Main housing for the electronics on an exoskeleton's back, 50 a year. Datum: x left from the middle, y back from the hip axis, z height above the floor.

It slides on from behind over a back plate whose rear face is y 134. The plate's sides are folded back to y 172 at x ±119, up to z 1230; above that it is 216 wide, up to z 1270. M4 threads at y 149 wait at x ±129, z 1086, and x ±119, z 1178. The posts that hold the lower threads stand between x 119 and 129 on each side, up to z 1094; their feet come out to x ±145 and back to y 164.5, up to z 999. Handle tubes of 16 mm stick out sideways at y 149, z 1126. The contents on the plate reach x ±110, y 227, z 1241, and give off heat without a fan. A reserve battery of 210 g is stuck to the right wall inside, 28 thick, at y 198 to 250, z 1176 to 1268, and a flat antenna to the left wall at y 205 to 245, z 1235.

A rear cover closes y 276 from z 1059 to 1296, with M3 screws at x ±122, z 1085, 1168 and 1250. A battery hatch closes the bottom, with M3 screws from the sides at y 185, z 1040. A stop button, 22 mm thread, faces back at z 1336 and gets hit with the palm. Two 45 mm round caps sit at x ±116, y 180, z 1308. No piece may exceed 380 × 284 × 380 mm.

One large curved housing at 50 a year is a case for printing: PA12, 2.5 mm wall, painted.

The size limit shapes it. It is about 276 mm wide over the two turrets that carry the caps, 161 deep and 373 high. Carried down to the pack's underside it would be about 385 high, so it stops near z 985 and leaves the chin to the hatch.

Slots for the handles are 20 wide and open to the front, so the shell slides on with the handles fitted. Bosses of 10 mm reach inward to the M4 threads; without them the screws would pull the thin walls in. Six more bosses for the rear cover and two tabs for the hatch take heat-set brass inserts, eight in all, since both come off often and threads in nylon wear.

The stop button stands on a hump above the pack, tilted 12° upward, where a palm finds it from behind. Each side has two sets of fourteen 2.5 mm holes: air comes in through the low set, at z 1100 to 1145, and warm air leaves through the high one, at z 1190 to 1235. The boards stand at z 1144 to 1241, so the low set alone would sit too low. Above it the air would have only narrow seams, which the scatter of the prints can close, and two gaps of about 12 × 12 mm at the front, one on each side of the plate's top at z 1230 to 1242, with the wearer's corset 5 to 8 mm before them. The high set starts 1.75 mm behind the reserve battery and ends 8.75 mm under the rear cover's top bosses.

CAD program (CadQuery, mm):

```python
"""Backpack shell."""

import math
import cadquery as cq

PX = (1, 0, 0)
PY = (0, 1, 0)
PZ = (0, 0, 1)


def at(x, y, z, way=PZ):
    """The place of a screw or hole: its z looks out of the work."""
    return cq.Plane((x, y, z), PY if abs(way[0]) > 0.99 else PX, way)


M4_CLEAR = 4.5
PLATE_X = 119
PLATE_Y = 130
PLATE_T = 4
PLATE_Z = (994, 1270)
FLANGE_TOP = 1230
PLATE_BACK = PLATE_Y + PLATE_T
POST_T = 10
SIDE_Y = 149
HANDLE_D = 16
HANDLE_Z = 1126
HANDLE_FOOT = (30, 54, 6)
PACK_X, PACK_WALL, PACK_EDGE, PACK_FRONT = 132, 2.5, 38, PLATE_BACK
PACK_CUT = (-PACK_X - 8, PACK_X + 8)
PACK = [(95, 968), (358, 982, 102), (292, 1322, 45), (100, 1322, 108)]  # side outline: y, z, radius
REAR_Y, REAR_TOP, HATCH_Y, HATCH_Z, PACK_GAP, NOTCH = 276, 1296, 177, 1058, 0.6, (166, 1043)
CHIN_Z = 984  # under this the hatch reaches to the notch, so that the shell fits the printer
HUMP, HUMP_W, HUMP_BLEND, HUMP_SEAM = [(208, 1305), (228, 1345, 10), (271, 1359, 6), (284, 1299)], 48, 4, 8
STOP_BUTTON = at(0, 275.9, 1336.4, (0, HUMP[2][1] - HUMP[3][1], HUMP[3][0] - HUMP[2][0]))
TURRET_Y, TURRET = 180, [(1196, PACK_X - 3, 8), (1308, PACK_X - 16, 22)]  # height, x, radius
LOW_PACK_SCREWS, HIGH_PACK_SCREWS = ([at(s * PACK_X, SIDE_Y, z, (s, 0, 0)) for s in (1, -1)] for z in (1086, 1178))
REAR_SCREWS = [at(x, REAR_Y + 5, z, PY) for x in (10 - PACK_X, PACK_X - 10) for z in (1085, 1168, 1250)]
HATCH_SCREWS = [at(s * PACK_X, 185, 1040, (s, 0, 0)) for s in (1, -1)]
# Air comes in through the low set of holes and leaves through the high one, beside the boards
VENTS = [(267 - 7 * column, low + 9 * row + 4.5 * (column % 2)) for low in (1100, 1190) for column in range(3) for row in range(column, 6 - column % 2)]


def outline(points, x=PACK_CUT[0]):
    """A side profile at this x, through (y, z) or (y, z, corner radius)."""
    face = cq.Face.makeFromWires(cq.Wire.makePolygon([cq.Vector(x, p[0], p[1]) for p in points], close=True))
    for y, z, radius in (p for p in points if len(p) > 2):
        corner = min(face.Vertices(), key=lambda v: (v.Center() - cq.Vector(x, y, z)).Length)
        face = face.fillet2D(radius, [corner])
    return cq.Workplane("YZ", origin=(x, 0, 0)).add(face.outerWire()).toPending()


def block(x, y, z):
    size = [abs(v[1] - v[0]) for v in (x, y, z)]
    return cq.Workplane("XY").box(*size, centered=False).translate((min(x), min(y), min(z)))


def rod(d, z, places):
    rods = cq.Workplane("XY")
    for place in places:
        rods.add(cq.Workplane(place).workplane(offset=z[0]).circle(d / 2).extrude(z[1] - z[0]))
    return rods


def blended(first, second, radius):
    """Two bodies, with a fillet where they meet."""
    shells = [body.shells().val() for body in (first, second)]

    def shared(edge):
        points = [cq.Vertex.makeVertex(*edge.positionAt(t).toTuple()) for t in (0.3, 0.7)]
        return all(shell.distance(p) < 1e-3 for shell in shells for p in points)

    return first.union(second).edges().filter(shared).fillet(radius)


def pack_form(wall):
    profile = outline([(*PACK[0], PACK_EDGE + 1), *PACK[1:]], wall - PACK_X)
    if wall:
        profile = profile.offset2D(-wall)
    return profile.extrude(2 * (PACK_X - wall)).faces("|X").edges().fillet(PACK_EDGE - wall)


def hump(wall):
    profile = outline([*HUMP, (HUMP[-1][0] - 20, 1285), (HUMP[0][0], 1285)], wall - HUMP_W / 2)
    if wall:
        profile = profile.offset2D(-wall, "intersection")
    form = profile.extrude(HUMP_W - 2 * wall)
    return form.faces("|X").edges().filter(lambda e: e.Center().z > 1310).fillet(5 - wall)


def turret(side):
    rings = [cq.Wire.makeCircle(r, cq.Vector(side * x, TURRET_Y, z), cq.Vector(0, 0, 1)) for z, x, r in TURRET]
    return cq.Workplane(obj=cq.Solid.makeLoft(rings))


def pack_wall():
    room = pack_form(PACK_WALL)
    room = room.cut(block(PACK_CUT, (0, PACK_FRONT + PACK_WALL), (PLATE_Z[1] - 4, 1400)))  # the wall above the back plate, and beside it
    for s in (1, -1):
        for x, z in ((PLATE_X + 0.6, HANDLE_Z + HANDLE_FOOT[1] / 2 + 2), (PLATE_X - 10, FLANGE_TOP + 12)):
            room = room.cut(block((s * x, s * PACK_X), (0, PACK_FRONT + PACK_WALL), (z, 1400)))
    room = room.union(hump(PACK_WALL))
    wall = blended(pack_form(0), hump(0), HUMP_BLEND)
    return wall.cut(room).cut(block(PACK_CUT, (0, PACK_FRONT), (900, 1400)))


def hatch_outline(gap):
    front, top = HATCH_Y - gap, HATCH_Z + gap
    return outline([(NOTCH[0] - gap, 900), (400, 900), (400, top), (front, top, 8 + gap), (front, CHIN_Z + gap), (NOTCH[0] - gap, CHIN_Z + gap)])


def rear_bosses(z):
    bosses = cq.Workplane("XY")
    inside = pack_form(1)
    for p in REAR_SCREWS:
        x, y, height = p.origin.toTuple()
        web = block((x, math.copysign(PACK_X, x)), [y + v for v in z], (height - 3, height + 3))
        bosses.add(rod(10, z, [p]).union(web).intersect(inside))
    return bosses


top, x, r = TURRET[1]
width = PACK_CUT[1] - PACK_CUT[0]
seats = [at(s * x, TURRET_Y, top) for s in (1, -1)]

turrets = cq.Workplane("XY")
for s in (1, -1):
    ball = cq.Workplane("XY", origin=(s * TURRET[0][1], TURRET_Y, TURRET[0][0] + 1)).sphere(TURRET[0][2] - 0.2)
    turrets.add(turret(s).union(ball).cut(pack_form(1)))

# round the stop button's seat
seam = (
    cq.Workplane(STOP_BUTTON)
    .workplane(offset=-HUMP_SEAM)
    .box(2 * HUMP_W, 2 * HUMP_W, PACK_GAP)
    .intersect(block(PACK_CUT, (0, 400), (PACK[2][1] + HUMP_BLEND + 1, 1400)))
    .cut(hump(PACK_GAP))
)

shell = (
    pack_wall()
    .cut(seam)
    .cut(block(PACK_CUT, (REAR_Y - PACK_GAP, 400), (900, REAR_TOP + PACK_GAP)))
    .cut(hatch_outline(PACK_GAP).extrude(width))
    .cut(outline([(100, 900), (NOTCH[0], 900), (*NOTCH, 8), (100, NOTCH[1])]).extrude(width))
    .cut(cq.Workplane("YZ", origin=(PACK_CUT[0], SIDE_Y - 15, HANDLE_Z)).slot2D(30 + HANDLE_D + 4, HANDLE_D + 4).extrude(width))
    .union(turrets)
    .cut(rod(2 * r + 2, (0, 30), seats))
    .cut(rod(2 * r - 12, (-8, 0), seats))
    .union(rear_bosses((-17, -5)))
    .cut(rod(4, (-12, 0), REAR_SCREWS))
)
for s in (1, -1):
    shell = shell.union(block((s * (PACK_X - 10), s * (PACK_X - PACK_WALL - 0.2)), (HATCH_Y - 8, 194), (1033, HATCH_Z + 8)))
    shell = shell.union(block((s * (PACK_X - 10), s * (PACK_X - 1)), (HATCH_Y - 8, 194), (HATCH_Z + PACK_GAP, HATCH_Z + 8)))
shell = (
    shell.cut(rod(4, (-12, 0), HATCH_SCREWS))
    .union(rod(10, (PLATE_X + POST_T - PACK_X, -1), LOW_PACK_SCREWS))
    .union(rod(10, (PLATE_X - PACK_X, -1), HIGH_PACK_SCREWS))
    .cut(rod(M4_CLEAR, (-15, 0), LOW_PACK_SCREWS + HIGH_PACK_SCREWS))
    .cut(rod(8, (-1, 0), HIGH_PACK_SCREWS))
    .cut(cq.Workplane("YZ", origin=(PACK_CUT[0], 0, 0)).pushPoints(VENTS).circle(2.5 / 2).extrude(width))
    .cut(rod(22.3, (-4, 1), [STOP_BUTTON]))
)

result = shell
```
